In a robot's steering gear, a gearbox shaft has to drive a 40-tooth gear of module 1.5 at 2:1, on centres 45 mm apart. Heights count from the case's mounting face. The gear lies from 18 to 32. The shaft comes from above: 10 mm across, with a 3 mm key from 21 to 37, its end at 18 and its shoulder at 42.

A 17 × 26 × 5 ball bearing from 11 to 16 steadies the lower end. Around the part there is a 36 mm bore up to height 33 and a 19 mm bore above it. The peak torque is 12.5 N m, at up to 180°/s in both directions, in a closed greased case. Annual need: 480 pieces.

The ratio and centres fix 20 teeth, 30 mm on the pitch circle and 33 mm over the tips. At 12.5 N m the teeth carry 833 N, and the bending stress is 833 / (14 × 1.5 × 0.32) = 124 MPa. 42CrMo4 takes that without hardening, so there is no distortion to grind out.

The blank is turned, the teeth hobbed and the keyway broached right through. The teeth are 15 mm wide against the gear's 14, which covers small errors in height. They are cut 0.08 mm thin for backlash.

Below them a 17.012 mm journal presses into the bearing against a 19.5 mm shoulder. The bearing then takes most of the tooth force that would otherwise bend the gearbox shaft. Above, a 17 mm hub passes the 19 mm bore with 1 mm each side and ends at height 41, 1 mm short of the shaft's shoulder. So the bearing, and not the gearbox, sets the pinion's height.

The part in FreeCAD (millimetres):

```python
"""Steering pinion."""

import math
import FreeCAD as App
import Part
from FreeCAD import Vector

GEAR_M = 1.5
PINION_TEETH = 20
GEAR_BACKLASH = 0.08
CASE_H = 33
LID_H = 15
LID_TOP = CASE_H + LID_H
CHAMBER_Z = 16
PINION_BEARING = (17, 26, 5)
PINION_HUB_D = 17.012
PINION_FOOT = CHAMBER_Z - PINION_BEARING[2]
GEAR_Z = 18
GEAR_W = 14
SERVO_SHOULDER, PINION_END_PLAY = 6, 1
PINION_TOP = LID_TOP - SERVO_SHOULDER - PINION_END_PLAY
PINION_FACE = (GEAR_Z - 0.5, GEAR_Z + GEAR_W + 0.5)
PINION = [(10, PINION_FOOT, 0.4), (PINION_HUB_D, PINION_FOOT, 0.4), (PINION_HUB_D, CHAMBER_Z), (19.5, CHAMBER_Z), (19.5, PINION_FACE[0]), *[(33, z) for z in PINION_FACE], (17, PINION_FACE[1]), (17, PINION_TOP, 0.4), (10, PINION_TOP, 0.4)]
KEYS = {3: (1.8, 1.4), 4: (2, 2.3), 6: (3.5, 2.8)}  # depth in the shaft and in the hub: DIN 6885, but the 4 mm key, which this part does not use, sits 0.5 higher
UP = Vector(0, 0, 1)


def tan(degrees):
    return math.tan(math.radians(degrees))


def polar(r, degrees):
    return r * math.cos(math.radians(degrees)), r * math.sin(math.radians(degrees))


def chamfered(profile):
    """A turned outline as (diameter, height) corners, with its chamfers."""
    points = []
    for before, (d, z, *size), after in zip(profile[-1:] + profile, profile, profile[1:] + profile[:1]):
        for other in (before, after) if size else ():
            share = size[0] / math.hypot((other[0] - d) / 2, other[1] - z)
            points.append((d + (other[0] - d) * share, z + (other[1] - z) * share))
        points += [] if size else [(d, z)]
    return points


def turned(profile):
    points = [Vector(d / 2, 0, z) for d, z in chamfered(profile)]
    return Part.Face(Part.makePolygon(points + points[:1])).revolve(Vector(0, 0, 0), UP, 360)


def block(x, y, z):
    return Part.makeBox(*(abs(b - a) for a, b in (x, y, z)), Vector(min(x), min(y), min(z)))


def keyway(d, width, z):
    return block((0, d / 2 + KEYS[width][1]), (-width / 2, width / 2), z)


def gear_face(module, teeth, backlash):
    """Involute teeth of 20 degrees, one of them on +X."""
    pitch_r, pressure = module * teeth / 2, math.radians(20)
    base_r, root_r, tip_r = pitch_r * math.cos(pressure), pitch_r - 1.25 * module, pitch_r + module
    involute = lambda r: math.tan(a := math.acos(min(base_r / r, 1))) - a
    half = lambda r: math.degrees((math.pi * module / 2 - backlash) / (2 * pitch_r) + involute(pitch_r) - involute(r))
    start_r, edges = max(base_r, root_r + 0.3 * module), []
    flank = [(r, half(r)) for r in (start_r, (start_r + tip_r) / 2, tip_r)]
    foot = (root_r, half(start_r) + math.degrees(0.22 * module / root_r))
    for k in range(teeth):
        at = lambda r, a, way=1: Vector(*polar(r, 360 * k / teeth + way * a), 0)
        edges += [Part.makeLine(at(*foot, -1), at(*flank[0], -1)), Part.Arc(*(at(*p, -1) for p in flank)).toShape(), Part.makeLine(at(*flank[2], -1), at(*flank[2])),
                  Part.Arc(*(at(*p) for p in flank[::-1])).toShape(), Part.makeLine(at(*flank[0]), at(*foot)), Part.makeLine(at(*foot), at(root_r, 360 / teeth - foot[1]))]
    return Part.Face(Part.Wire(edges))


profile = PINION
teeth = PINION_TEETH
bore = 10
key = 3

gear = gear_face(GEAR_M, teeth, GEAR_BACKLASH).extrude(UP * 50)
gear = gear.common(turned([(d + 1 if d > GEAR_M * teeth else d, *rest) for d, *rest in profile]))
gear = gear.cut(keyway(bore, key, (0, 50)))

result = gear
Part.show(result)
```
